Visitors and staff put goods on two trays behind a service robot's screen. This part is the visible tray; a steel plate under it takes the weight.

- Datum: the middle of the plate's top. The plate is 370 × 240 mm, with M5 screws on 300 × 210 going down through tray and plate.
- Nuts and screw ends reach 13 mm below the datum and should not be seen from the side.
- Goods: 10 kg, including an A4 document box, 310 × 220, which must not slide off on a 5° ramp.
- Wiped clean daily; no sharp edges.
- 400 a year.

The plate carries the 10 kg, so the tray needs only a surface, a rim and a skirt. It is vacuum formed from 4 mm textured black ABS, with a wall of 3 mm. At 400 a year a forming tool is much cheaper than an injection mould.

The outside is 425 × 288 with corners of 40. The dish is 12 deep and keeps goods aboard on a ramp. Its flat floor is about 381 × 244, so the A4 box fits inside the rim. The dish's walls lean by 35° and its edges are rounded, for forming and for wiping.

The skirt is 28 high, measured from the rim. The floor's underside is 15 below the rim, so the skirt reaches 13 below the plate's top and hides nuts and screw ends. It leans by 4° to leave the tool. Four 5.5 mm holes are drilled in a jig.

Trimming cuts the skirt's foot off square, which alone would leave two sharp edges where fingers reach under the rim. Both are rounded by 1 mm after trimming. That leaves 1 mm of the 3 mm wall flat between them, so the skirt keeps its full depth.

CAD program (CadQuery, mm):

```python
"""Tray."""

import math
import cadquery as cq

WALL = 3
OVERRUN = 12
TRAY, TRAY_H, TRAY_R, TRAY_RIM, TRAY_DISH, TRAY_DRAFT = (425, 288), 28, 40, 12, 12, 4
TRAY_SCREWS = (300, 210)
TRAY_EDGE = 1  # both edges of the skirt's foot are rounded
CLEAR = {3: 3.4, 4: 4.5, 5: 5.5, 6: 6.6, 8: 9}


def cos(degrees):
    return math.cos(math.radians(degrees))


def tan(degrees):
    return math.tan(math.radians(degrees))


def rounded(length, width, radius):
    return cq.Sketch().rect(length, width).vertices().fillet(radius)


def tray_body(depth, overrun):
    """The solid under a tray's surface, or depth below it; z = 0 is the rim's top."""
    length, width, slope = *TRAY, 35
    grown = overrun * tan(TRAY_DRAFT) - depth / cos(TRAY_DRAFT)
    inset = TRAY_RIM + TRAY_DISH * tan(slope) - depth * tan(45 - slope / 2)
    dish = (
        cq.Workplane("XY", origin=(0, 0, -TRAY_DISH - depth))
        .placeSketch(rounded(length - 2 * inset, width - 2 * inset, TRAY_R - inset))
        .extrude(TRAY_H, taper=-slope)
    )
    return (
        cq.Workplane("XY", origin=(0, 0, -TRAY_H - overrun))
        .placeSketch(rounded(length + 2 * grown, width + 2 * grown, TRAY_R + grown))
        .extrude(TRAY_H + overrun - depth, taper=TRAY_DRAFT)
        .cut(dish)
        .faces(">Z")
        .edges()
        .fillet(5 - depth)
        .faces("|Z")
        .faces(">Z[1]")
        .edges()
        .fillet(3 + depth)
    )


outer, inner = tray_body(0, 0), tray_body(WALL, OVERRUN)
screws = (
    cq.Workplane("XY")
    .rarray(*TRAY_SCREWS, 2, 2)
    .circle(CLEAR[5] / 2)
    .extrude(-TRAY_H)
)

result = outer.cut(inner).faces("<Z").edges().fillet(TRAY_EDGE).cut(screws)
```
